In a kinetic display a small motor hangs on a level line, and a clear 6 mm polycarbonate rod runs from its back to the case wall. We need the piece that joins rod and motor on one centre line.

Datum: the flat back of the motor's can.

- The can is 28 mm across with a 1.2 mm radius round its back edge. A plastic cap on its side begins 2.4 mm forward of the back face and stands out beyond the can.
- The rod's end stops 1 mm behind the back face. The rod is joined for good.
- The motor must come off for replacement without harm to the rod.
- A wire carries the weight. This piece centres, and passes up to 120 mN·m of torque when someone turns the display by hand, or as much bending when someone presses on it.
- It is in full view and should look as clear as the rod.
- We build five displays a year, one piece in each.

Clear polycarbonate bar suits both asks: it matches the rod and bonds to it with solvent cement. Everything is round about one axis, so it is turned. Turning leaves the faces hazy, so those in view are then polished until they are as clear as the rod.

A shallow cup, 28.2 mm inside with a 1 mm rim, centres on the can. Its depth is tight. It must reach past the 1.2 mm edge radius to find straight wall, and stop short of the cap at 2.4 mm. At 2 mm deep, with a 0.3 mm chamfer, 0.5 mm of straight wall guides it and the cap stays 0.4 mm clear. Hot-melt glue holds it there, and alcohol releases that. Bending puts only about 0.07 MPa on the glue, as the can's flat is 25.6 mm across.

The neck is 9 mm across and ends 5 mm behind the can. Its socket is 6.2 mm wide and 4 mm deep over a 1 mm floor, which sets the rod's end. At 120 mN·m the cement sees about 0.6 MPa. A 1.2 mm cone stiffens the corner between the neck and the 1.2 mm disc.

The model, in build123d:

```python
"""Rod flange. z = 0 lies on the back of the can."""

from build123d import *

GLUE_GAP = 0.2
ROD_D = 6
FLANGE_T, FLANGE_CUP_L, FLANGE_RIM, FLANGE_FLOOR, FLANGE_NECK_D, FLANGE_L = 1.2, 2, 1, 1, 9, 5
CAN_D = 28
EDGE_BREAK = 0.3
BASE = (Align.CENTER, Align.CENTER, Align.MIN)
TOP = (Align.CENTER, Align.CENTER, Align.MAX)


def rims(part, radius, *heights):
    """The round edges of that radius at those heights."""
    round_edges = part.edges().filter_by(GeomType.CIRCLE)
    return [e for e in round_edges if abs(e.radius - radius) < 1e-4 and any(abs(e.arc_center.Z - z) < 1e-4 for z in heights)]


cup_r, socket_r = (CAN_D + GLUE_GAP) / 2, (ROD_D + GLUE_GAP) / 2
with BuildPart() as flange:
    with Locations((0, 0, -FLANGE_CUP_L)):
        Cylinder(cup_r + FLANGE_RIM, FLANGE_CUP_L + FLANGE_T, align=BASE)
    Cylinder(FLANGE_NECK_D / 2, FLANGE_L, align=BASE)
    chamfer(rims(flange, FLANGE_NECK_D / 2, FLANGE_T), FLANGE_T)
    Cylinder(cup_r, FLANGE_CUP_L, align=TOP, mode=Mode.SUBTRACT)
    with Locations((0, 0, FLANGE_L)):
        Hole(socket_r, FLANGE_L - FLANGE_FLOOR)
    chamfer(rims(flange, cup_r, -FLANGE_CUP_L) + rims(flange, cup_r + FLANGE_RIM, FLANGE_T) + rims(flange, socket_r, FLANGE_L), EDGE_BREAK)

result = flange.part
```
